- Shields the front edge of a sheet hood from branches, below the point where the mild steel oil tank ahead of it slopes away.
- Datum: lower end of the line where the rib meets the tank's side; x outward, z up, in mm.
- The tank's side runs from (0, 0) to (17.5, 62).
- The hood's 4 mm sheet slants outward and back behind the rib. The front corner of its edge stands 0.6 mm behind the rib at x = 18, and the edge runs down to z = -31.
- A 26 mm round boss, to which hoses are tied, sits on the front at (16, -8).
- Load: passing branches and the pull of the tied hoses.
- Wet, with mud and snow.
- Needed: 60 a year.

A small flat plate does this job. It is 5 mm S235, laser-cut, and weldable to a mild steel tank. Its inner edge follows the tank's slope for the 64 mm of weld, then drops straight for another 18 mm to carry the hose boss.

The outer edge is upright at x = 26, which covers the front corner of the hood's edge by 8 mm. The plate is therefore about 9 mm wide at the top and 26 mm at the foot. The hood's edge runs on for 13 mm below this foot, and a plain foot would leave it bare to branches there. The outer 10 mm of the plate therefore run on as a toe to z = -33, which is 2 mm past the edge's lower end. The rest of the foot stays short, because a hose passes close under it.

The lower corners are rounded to 4 mm, so that branches and hoses don't catch on a point, and a hollow of 8 mm stiffens the toe's root. The boss overhangs the outer edge by about 3 mm and the hollow by about 1 mm, which still leaves most of its rim to weld.

One thing is asked of the hood's designer. Welded sheet can't be relied on to keep a gap of 0.6 mm, and the hood could jam against the rib. The front corner of its edge is therefore to be trimmed back by 2 mm over the rib's height, toe included; the gap is then 2.6 mm, and the rib still covers the edge by 4 mm. The model below draws only the rib.

CAD program (FreeCAD, mm):

```python
"""Tank rib. Carries the tank's back down past its undercut, as a shield for the hood's front edge.

Drawn with x outward, y up and z toward the front; the brief's datum lies at x = 413.8, y = 234.
"""

import math
import FreeCAD as App
import Part
from FreeCAD import Vector

TANK_SKIN = 5
SKIN = 4
KNIFE_WALL_Y = -300
TANK = dict(planes={
    "undercut": [(312, -502, 197), (438, KNIFE_WALL_Y, 308), (416, KNIFE_WALL_Y, 230)]})
HOOD_Y = KNIFE_WALL_Y + 2
HOOD_HEM = 203
TANK_RIB = (440, HOOD_Y - SKIN, 216)
RIB_TOE = (10, HOOD_HEM - 2)  # its width, which leaves room for a hose beside it, and its lower end, just past the hood's edge


def outline(corners):
    """A polygon whose corners are (x, y) or (x, y, radius)."""
    spots, ends, edges = [Vector(c[0], c[1], 0) for c in corners], [], []
    for k, (corner, here) in enumerate(zip(corners, spots)):
        if len(corner) < 3:
            ends.append((here, here, here))
            continue
        back = (spots[k - 1] - here).normalize()
        on = (spots[(k + 1) % len(spots)] - here).normalize()
        half = back.getAngle(on) / 2
        reach, sag = corner[2] / math.tan(half), corner[2] / math.sin(half) - corner[2]
        ends.append((here + back * reach, here + (back + on).normalize() * sag, here + on * reach))
    for corner, a, b in zip(corners, ends, ends[1:] + ends[:1]):
        if len(corner) == 3:
            edges.append(Part.Arc(*a).toShape())
        edges.append(Part.LineSegment(a[2], b[0]).toShape())
    return Part.Face(Part.Wire(edges))


def cover_x(cover, name, y, z):
    """Where a facet's outer skin lies across the stem."""
    spots = [Vector(*p) for p in cover["planes"][name]]
    normal = (spots[1] - spots[0]).cross(spots[2] - spots[0])
    return (normal.dot(spots[0]) - normal.y * y - normal.z * z) / normal.x


(x, y, z), (wide, end) = TANK_RIB, RIB_TOE
high, low = ((cover_x(TANK, "undercut", y - TANK_SKIN, level), level) for level in (296, 234))
profile = outline([high, low, (low[0], z, 4), (x - wide, z, 8), (x - wide, end, 4), (x, end, 4), (x, high[1])])

result = profile.extrude(Vector(0, 0, TANK_SKIN))
Part.show(result)
```
